Twenty times a year we need the socket by which a suction gripper slides onto a robot's adapter. Heights are from the robot's flange face. The adapter is a 65.96 mm cylinder that ends at 21 mm, with four 6 mm high screw heads on top that reach out to 30 mm radius. It has radial M6 threads at 11 mm height, at 15°, 165°, 200° and 340°. The gripper's 6 mm back plate starts at 36 mm. It has a 30 mm centre hole, four 6.6 mm holes on a 50 mm circle at 45°, and a 6 mm dowel hole on that circle at 90°. Carton and gripper bend the joint with up to 60 N m, and nothing may snag hoses that brush past the outside.

A deep round socket with a flat end is a turned part; I use 6061 bar and drill and ream it afterwards.

The bore is 66 mm, and a shoulder at 21 mm stops it on the adapter's end. Beyond the shoulder a 61 mm pocket goes on to 28 mm, so the adapter's screw heads keep 1 mm of air above them and 0.5 mm beside them. The mouth starts at 2 mm, clear of the robot's flange, with a chamfer to find the adapter.

The outside is 84 mm, which makes the wall 9 mm thick. That takes countersunk M6 screws with their heads below the surface, so no hose catches on them.

The end wall is 8 mm thick, with four M6 threads right through for the back plate and a reamed dowel hole. A 29.8 mm pilot, 5 mm high, centres the plate and stays 1 mm below its front face.

CAD program (build123d, mm):

```python
"""Hand hub."""

import math
from functools import cache
from typing import NamedTuple
from build123d import *

TO_X = Rot(0, 90, 0)
HERE = Location()
PITCH = {2.5: 0.45, 3: 0.5, 4: 0.7, 5: 0.8, 6: 1, 8: 1.25, 10: 1.5, 12: 1.75, 16: 2, 20: 1.5}
TAP_DRILL = {2.5: 2.05, 3: 2.5, 4: 3.3, 5: 4.2, 6: 5, 8: 6.8, 10: 8.5, 12: 10.2, 16: 14, 20: 18.5}
CLEARANCE = {2.5: 2.9, 3: 3.4, 4: 4.5, 5: 5.5, 6: 6.6, 8: 9, 10: 11, 12: 13.5, 16: 17.5}
DRILL_POINT = 0.3               # height of a 118 degree point, in diameters


def corners(points):
    """A closed outline as (start, end, signed radius) runs. A point is (u, v), (u, v, fillet radius) or (u, v, -chamfer)."""
    ends = []
    for before, point, after in zip(points[-1:] + points[:-1], points, points[1:] + points[:1]):
        corner, size = Vector(point[:2]), point[2] if len(point) > 2 else 0
        back, on = (Vector(before[:2]) - corner).normalized(), (Vector(after[:2]) - corner).normalized()
        reach = size / math.tan(math.radians(back.get_angle(on)) / 2) if size > 0 else -size
        ends.append((corner + back * reach, corner + on * reach, math.copysign(size, on.cross(back).Z) if size > 0 else 0))
    runs = [run for this, following in zip(ends, ends[1:] + ends[:1]) for run in (this, (this[1], following[0], 0))]
    return [((a.X, a.Y), (b.X, b.Y), radius) for a, b, radius in runs if (a - b).length > 1e-6]


def outline(points, plane=Plane.XY):
    """The sketch inside a closed outline."""
    with BuildSketch(plane) as sketch:
        with BuildLine():
            for start, end, radius in corners(list(points)):
                if radius:
                    RadiusArc(start, end, -radius)
                else:
                    Line(start, end)
        make_face()
    return sketch.sketch


def spin(profile, frame=HERE, mode=Mode.ADD, arc=360):
    """Revolves a (radius, height) profile about the frame's z."""
    return revolve(outline(profile, Plane(frame * Plane.XZ.location)), Axis(frame.position, Plane(frame).z_dir), arc, mode=mode)


def circle_of(count, diameter, z=0, start=0):
    """Frames on a bolt circle."""
    return [Rot(0, 0, start + 360 * k / count) * Pos(diameter / 2, 0, z) for k in range(count)]


class Drilled(NamedTuple):
    """A drilled hole that enters at the frame's origin and runs against its z."""
    at: Location
    d: float
    depth: float
    tap: float = 0
    thread: float = 0
    sink: float = 0
    ream: float = 0


def sunk(places, m, depth, under=0.1):
    """For ISO 10642 heads whose tops lie at the frames, so far under the surface."""
    return [Drilled(at * Pos(0, 0, under), CLEARANCE[m], depth + under, sink=round(2.24 * m + 2 * under + 0.04, 1)) for at in places]


def tapped(places, m, thread):
    return [Drilled(at, TAP_DRILL[m], thread + 3 * PITCH[m], m, thread) for at in places]


def tapped_through(places, m, wall):
    return tapped(places, m, wall + 2 * PITCH[m] + 0.2)


def reamed(places, d, depth):
    return [Drilled(at, d - 0.2, depth + 1, ream=d) for at in places]


def drill(holes):
    """Cuts the holes from the part that is being built."""
    tools = []
    for hole in holes:
        r = hole.d / 2
        if hole.tap:
            side = [(hole.tap / 2, 0.01), (hole.tap / 2, -hole.thread), (r, -hole.thread)]
        elif hole.ream:
            side = [(hole.ream / 2, 0.01), (hole.ream / 2, 0.3 - hole.depth), (r, 0.3 - hole.depth)]
        elif hole.sink:
            side = [(hole.sink / 2 + 0.3, 0.3), (r, r - hole.sink / 2)]
        else:
            side = [(r, 0.01)]
        profile = [(0, side[0][1]), *side, (r, -hole.depth), (0, -hole.depth - DRILL_POINT * hole.d)]
        tools.append(Solid.revolve(Face(Wire.make_polygon([(u, 0, v) for u, v in profile])), 360, Axis.Z).moved(hole.at))
    add(tools, mode=Mode.SUBTRACT)


def level(places, z):
    """The same frames, moved straight up or down to the height z."""
    return [Pos(0, 0, z - at.position.Z) * at for at in places]


FLANGE_CIRCLE = 50
FLANGE_SCREWS, FLANGE_DOWEL = circle_of(4, FLANGE_CIRCLE, start=45), Pos(0, FLANGE_CIRCLE / 2, 0)
HAND_PLATE_T = 6
BACK_Z = 36
ADAPTER_D, ADAPTER_H, HAND_HUB_D, HUB_MOUTH, HUB_FLOOR, HUB_PILOT = 66, 21, 84, 2, 28, 30
HUB_SCREWS = [Rot(0, 0, angle) * Pos(HAND_HUB_D / 2 - 0.6, 0, 11) * TO_X for angle in (15, 165, 200, 340)]


def hand_hub_profile():
    r, bore, pilot, end = HAND_HUB_D / 2, ADAPTER_D / 2, HUB_PILOT / 2 - 0.1, BACK_Z + HAND_PLATE_T - 1
    return [(bore, HUB_MOUTH, -1), (r, HUB_MOUTH, -0.8), (r, BACK_Z, -0.8), (pilot, BACK_Z), (pilot, end, -0.8), (10, end), (10, HUB_FLOOR), (bore - 2.5, HUB_FLOOR), (bore - 2.5, ADAPTER_H), (bore, ADAPTER_H)]


HAND_HUB_HOLES = (tapped_through(level(FLANGE_SCREWS, BACK_Z), 6, BACK_Z - HUB_FLOOR) + reamed(level([FLANGE_DOWEL], BACK_Z), 6, BACK_Z - HUB_FLOOR + 1)
                  + sunk(HUB_SCREWS, 6, (HAND_HUB_D - ADAPTER_D) / 2, 0.6))


@cache
def make_hand_hub():
    with BuildPart() as hub:
        spin(hand_hub_profile())
        drill(HAND_HUB_HOLES)
    return hub.part


result = make_hand_hub()
```
